The rear wall of a robot's mower hood has an opening 264 mm wide. It is open at the bottom and reaches 90 mm above the ground, level with the underside of the hull behind it. Stones that pass under the hood's front edge, 30 mm up, must be able to leave through it. What the blade throws must not.

Design what closes it. It is held on the outside of the wall by a steel strip 14 mm high, whose lower edge is at 90 mm, with five M4 screws 55 mm apart, 97 mm above the ground. The blade's tips run at 47 m/s and come within 20 mm of the wall. It is braked before the robot reverses. Wet grass, sun and dust; five a year.

A rigid door would need a hinge, which grass would clog. A sheet of rubber is door and hinge in one: 3 mm EPDM, which stands sun and water.

It is 260 mm wide, 2 mm clear of the opening on each side, so it doesn't jam. The strip clamps its top 14 mm, with five 4.5 mm holes for the screws. Below that, 60 mm hangs free and ends 30 mm above the ground, as high as the hood's front edge. What passes under the front passes under the flap too, and a taller stone swings it back beneath the hull.

In reverse a stone could push it forward into the blade's path, so it relies on the blade being braked first. How well 3 mm stops a stone thrown at 47 m/s has to be tested. It is cut flat by laser, and five screws change it.

The model, in FreeCAD:

```python
"""Mower flap. Shuts the rear of the hood against what the blade throws, and swings back over a stone; the blade is braked before the robot reverses"""

import FreeCAD as App
import Part
from FreeCAD import Vector

CLEAR = {3: 3.4, 4: 4.5, 5: 5.5, 6: 6.6, 8: 9, 10: 11}
FLAP = (260, 74, 3)
FLAP_STRIP_H = 14
FLAP_Z = 97
FLAP_SCREWS = [(55 * k, FLAP_Z) for k in range(-2, 3)]


def flap_outline(height):
    """What the flap and its strip share: x across, y up."""
    radius = 3
    x = FLAP[0] / 2 - radius
    top = FLAP_Z + FLAP_STRIP_H / 2 - radius
    bottom = FLAP_Z + FLAP_STRIP_H / 2 - height + radius
    up = Vector(0, 0, 1)

    corners = [(x, top, 0), (-x, top, 90), (-x, bottom, 180), (x, bottom, 270)]
    arcs = [Part.makeCircle(radius, Vector(cx, cy, 0), up, a, a + 90) for cx, cy, a in corners]
    edges = []
    for i, arc in enumerate(arcs):
        start = arcs[i - 1].Vertexes[-1].Point
        edges += [Part.makeLine(start, arc.Vertexes[0].Point), arc]

    holes = [Part.Wire(Part.makeCircle(CLEAR[4] / 2, Vector(sx, sy, 0))) for sx, sy in FLAP_SCREWS]
    return Part.makeFace([Part.Wire(edges)] + holes, "Part::FaceMakerBullseye")


flap = flap_outline(FLAP[1]).extrude(Vector(0, 0, FLAP[2]))

result = flap
Part.show(result)
```
